Each arm of a toy robot shows a hand in front of the chest and also holds the screw that guides a walking leg. From the motor shaft (y back, z up), it lies in a plane 16.5 to 19.5 mm from the robot's centre and enters sideways into two 3 mm plates: the chest, from y −15 to −12, and a bulkhead, from y 12 to 15, each with a notch 5 mm high at z 26.5. The guide screw, 2.3 mm and thread-cutting, stands at y 5, z 26.5 and takes up to 8 N fore and aft, 5 mm outside the arm; its tip also holds in a motor plate 4 mm further in. Legs pass 23 mm from the centre, a bolt tip reaches z 21.5 below the arm, and behind the bulkhead a battery bay wall in the arm's own plane is recessed to y 16.45 from z 22 to 31. 60,000 arms are needed a year.

Up to 8 N acts on the guide screw outside the arm, and the motor plate behind holds the screw's tip. Taking moments about the screw's hold in the motor plate, the arm's thread carries about 16 N. Over 3 mm of a 2.3 mm screw that is 2.3 MPa, which plywood bears, so I laser-cut the arm from 3 mm sheet and drill a 1.6 mm pilot.

The bar between the plates is 9 mm high and clears the bolt tip below by 0.5 mm. At the back, a slit tenon 5.1 mm high springs into the bulkhead, with a small head behind it. The wrist has solid wood on both sides and can't spring, so it is only 0.02 mm over its notch; the guide screw keeps the arm from sliding out.

The hand reaches 20.65 mm ahead of the chest, with a thumb above and a rounded palm below. A line is scored along the wrist.

CAD program (OpenSCAD, mm):

```openscad
// Arm, drawn flat: x is the brief's y (back) and y is its z (up), both from the motor shaft; z runs through the sheet.

$fn = 96;
eps = 0.01;

PLY = 3;  // each lot of sheets is measured, and the joints are cut to that thickness
GRIP = 0.1;  // a slit tenon is this much wider than its mortise; the kerf is set on a test joint for each lot
PLAY = 0.15;  // room for the scatter of the sheet's thickness, in mortises and under heads
TENON = 5;
SLIT = 0.25;  // the slit that lets a tenon spring,
SLIT_ROOT = 1.5;  // and how far it runs past the shoulder
BARB = 0.5;  // the head of a tenon in an open notch
HEAD_L = 1;
SCORE = 0.3;  // depth of a scored line
LEAD_IN = 0.3;
PILOT = 1.6;
HEAD_END = PLY + PLAY + HEAD_L;
PLATE_Y = 12;  // half the room between chest and bulkhead
ARM_H = 9;
WRIST_GRIP = 0.02;  // light, as the wrist can't spring; the guide screw ties the arm to the motor plate
GUIDE_Y = 5;
GUIDE_Z = 26.5;
WRIST_L = 4;
HAND_L = 20.5;
PALM_DROP = 4.5;
PALM_L = 11.5;
THUMB_ROOT = 9;
THUMB_KNUCKLE = 7.5;
THUMB_TIP = 14.5;
THUMB_H = 7.5;
THUMB_BACK_R = 5;
THUMB_R = 1.2;
FINGER_TOP_R = 3;
FINGER_R = 8;
PALM_R = 7;
WRIST_R = 1;

chest = -PLATE_Y - PLY - PLAY;
top = GUIDE_Z + ARM_H / 2;
bottom = GUIDE_Z - ARM_H / 2;

function xy(c) = [c[0], c[1]];
function unit(v) = v / norm(v);

// The arc of radius r that rounds corner p between its neighbours a and b.
function fillet_arc(a, p, b, r) =
    let (
        u = unit(a - p),
        v = unit(b - p),
        half = acos(u * v) / 2,
        centre = p + unit(u + v) * r / sin(half),
        start = p + u * r / tan(half) - centre,
        from = atan2(start[1], start[0]),
        sweep = (180 - 2 * half) * sign(cross(p - a, b - p)),
        steps = ceil($fn * abs(sweep) / 360)
    )
    [for (i = [0 : steps]) centre + r * [cos(from + sweep * i / steps), sin(from + sweep * i / steps)]];

// A face from corners [x, y] or [x, y, radius].
module rounded(corners) {
    n = len(corners);
    polygon([
        for (i = [0 : n - 1])
            let (c = corners[i])
            each len(c) > 2
                ? fillet_arc(xy(corners[(i + n - 1) % n]), xy(c), xy(corners[(i + 1) % n]), c[2])
                : [c]
    ]);
}

// A rectangle between two x and two y.
module span(x0, x1, y0, y1) {
    translate([x0, y0]) square([x1 - x0, y1 - y0]);
}

// A tenon for an open notch: it goes in sideways, and its small head stands behind the far face.
module headed_tenon(width) {
    half = (width + GRIP) / 2;
    head = width / 2 + BARB;
    neck = PLY + PLAY;
    rounded([
        [-eps, -half], [neck, -half], [neck, -head], [HEAD_END, -head, LEAD_IN],
        [HEAD_END, head, LEAD_IN], [neck, head], [neck, half], [-eps, half]
    ]);
}

module hand() {
    rounded([
        [chest, bottom],
        [chest, top],
        [chest - WRIST_L, top, WRIST_R],
        [chest - THUMB_KNUCKLE, top + THUMB_H, THUMB_BACK_R],
        [chest - THUMB_TIP, top + THUMB_H, THUMB_R],
        [chest - THUMB_ROOT, top, WRIST_R],
        [chest - HAND_L, top, FINGER_TOP_R],
        [chest - HAND_L, bottom, FINGER_R],
        [chest - PALM_L, bottom - PALM_DROP, PALM_R],
        [chest - WRIST_L, bottom, WRIST_R]
    ]);
}

module outline() {
    wrist = TENON + WRIST_GRIP;
    difference() {
        union() {
            span(-PLATE_Y, PLATE_Y, bottom, top);
            span(chest - eps, -PLATE_Y + eps, GUIDE_Z - wrist / 2, GUIDE_Z + wrist / 2);
            hand();
            translate([PLATE_Y, GUIDE_Z]) headed_tenon(TENON);
        }
        span(PLATE_Y - SLIT_ROOT, PLATE_Y + HEAD_END + eps, GUIDE_Z - SLIT / 2, GUIDE_Z + SLIT / 2);
        translate([GUIDE_Y, GUIDE_Z]) circle(d = PILOT);
    }
}

difference() {
    linear_extrude(PLY) outline();
    // the slit in the wrist is only scored
    translate([0, 0, PLY - SCORE])
        linear_extrude(SCORE + eps)
            span(chest, -PLATE_Y + SLIT_ROOT, GUIDE_Z - SLIT / 2, GUIDE_Z + SLIT / 2);
}
```
